A sprung plunger in the shoe of a coil tong sinks when a coil rests on it, and this part guides its 24.9 mm stem and ends its stroke both ways. From the underside of a 30 mm steel seat with a 35 mm bore, the plunger's 50 mm head has its lower face 73 mm up at rest and must stop after sinking 18 mm, while a switch flag fixed to the stem 4 mm below the seat must stop it from rising further; above the seat, a spring of 38 mm inside diameter surrounds the part. A pad round the head bears the coil; the head stands 8 mm above it at rest, and the pad gives up to 6 mm under the coil and wears. The spring presses with about 0.1 kN and coil edges drag the head sideways, in oil and dust; 40 are needed a year.

One turned piece can guide the stem and serve as both stops. Its body is 55 mm long, so the plunger's head lands on its upper end after 18 mm. A flange 44 mm across and 4 mm thick sits under the seat; the flag rests against it and holds the plunger down. A head that lands pushes the bush downward, where only the press fit holds it, so the coil must stay on the pad. The sunk head lies 18 - 8 = 10 mm below the pad's free face; the pad gives 6 mm, which leaves 4 mm for wear, and it must be changed before that is used up.

Only 30 mm of the body lies in the seat. The other 25 mm stands up inside the spring, with over 1 mm free all round, and lengthens the guide against a coil edge that drags the head sideways.

Phosphor bronze runs on the steel stem with little care. The outside is 0.09 mm over the 35 mm bore for a press fit, and the hole is turned to 25.1 mm, because pressing closes it by about 0.1 mm in the seat; above the seat the stem keeps up to 0.2 mm of play. Lead-ins of 1 mm help the stem in. It is turned from cast tube.

The part in CadQuery (millimetres):

```python
"""Plunger bush, drawn upside down: z = 0 is the seat's underside, and +z points down in use."""

import cadquery as cq

LEAD_IN = 1
PLATE_T = 25
LEG_T = 35
CORE_T = 90
BUSH_FLANGE, BUSH_WALL, BUSH_L, BUSH_TIGHT = 5, 5, 40, 0.09
SIDE_PLAY = 1.5
BUSH_CLOSE = 0.1  # a bush is bored large by what pressing it in takes away
ARM_IN = CORE_T / 2 + BUSH_FLANGE + SIDE_PLAY
ARM_OUT = ARM_IN + PLATE_T
LEG_IN = ARM_OUT + BUSH_FLANGE + SIDE_PLAY
LEG_OUT = LEG_IN + LEG_T
PIN_D = 80
SMALL_PIN_D = 60
SEAT_D, SMALL_SEAT_D = PIN_D + 2 * BUSH_WALL, SMALL_PIN_D + 2 * BUSH_WALL
SEAT_T = 30
SHOE_BACKING_T = 12
SEAT_UNDER = SHOE_BACKING_T + SEAT_T
SHOE_PAD = (112, 2 * LEG_OUT, 38)
PLUNGER_D = 25
PLUNGER_HEAD = (50, 11)
PLUNGER_RIM = 4
PLUNGER_PROUD = 8
PLUNGER_TRAVEL = 18
PLUNGER_HEAD_Z = SHOE_PAD[2] + PLUNGER_PROUD - PLUNGER_HEAD[1] - PLUNGER_RIM
PLUNGER_SEAT_D, PLUNGER_FLANGE = 35, (44, 4)  # its bush
TOP_T = 30
POST_D = 120
SLEW_BEARING = (210, 54)
KING_NUT, SLEW_PLAY, SLEW_BUSH_WALL = (170, 60), 0.15 + BUSH_CLOSE, 7.5
TOP_BUSH_FLANGE = (165, 4)
LOW_BUSH_FLANGE = (SLEW_BEARING[0] - 0.1, 4)

TOP_BUSH_SEAT = POST_D + 2 * SLEW_BUSH_WALL
LOW_BUSH_SEAT = KING_NUT[0] + 2 * SLEW_BUSH_WALL


def bush_section(bore, seat, length, flange_d, flange_t):
    """The body hangs below z = 0, the flange lies above."""
    r, fat = bore / 2, (seat + BUSH_TIGHT) / 2
    flange = [(fat, 0), (flange_d / 2, 0), (flange_d / 2, flange_t)]
    return cq.Workplane("XZ").polyline([(r + LEAD_IN, flange_t), (r, flange_t - LEAD_IN), (r, LEAD_IN - length), (r + LEAD_IN, -length), (fat - 0.5, -length), (fat, 2 - length), *flange]).close()


BUSHES = {"large": (PIN_D + BUSH_CLOSE, SEAT_D, BUSH_L, SEAT_D + 20, BUSH_FLANGE), "small": (SMALL_PIN_D + BUSH_CLOSE, SMALL_SEAT_D, BUSH_L, SMALL_SEAT_D + 16, BUSH_FLANGE),
          "top": (POST_D + SLEW_PLAY, TOP_BUSH_SEAT, 36, *TOP_BUSH_FLANGE), "low": (KING_NUT[0] + SLEW_PLAY, LOW_BUSH_SEAT, TOP_T, *LOW_BUSH_FLANGE),
          "plunger": (PLUNGER_D + BUSH_CLOSE, PLUNGER_SEAT_D, SEAT_UNDER + PLUNGER_HEAD_Z - PLUNGER_TRAVEL, *PLUNGER_FLANGE)}
kind = "plunger"

result = bush_section(*BUSHES[kind]).revolve(360, (0, 0, 0), (0, 1, 0))
```
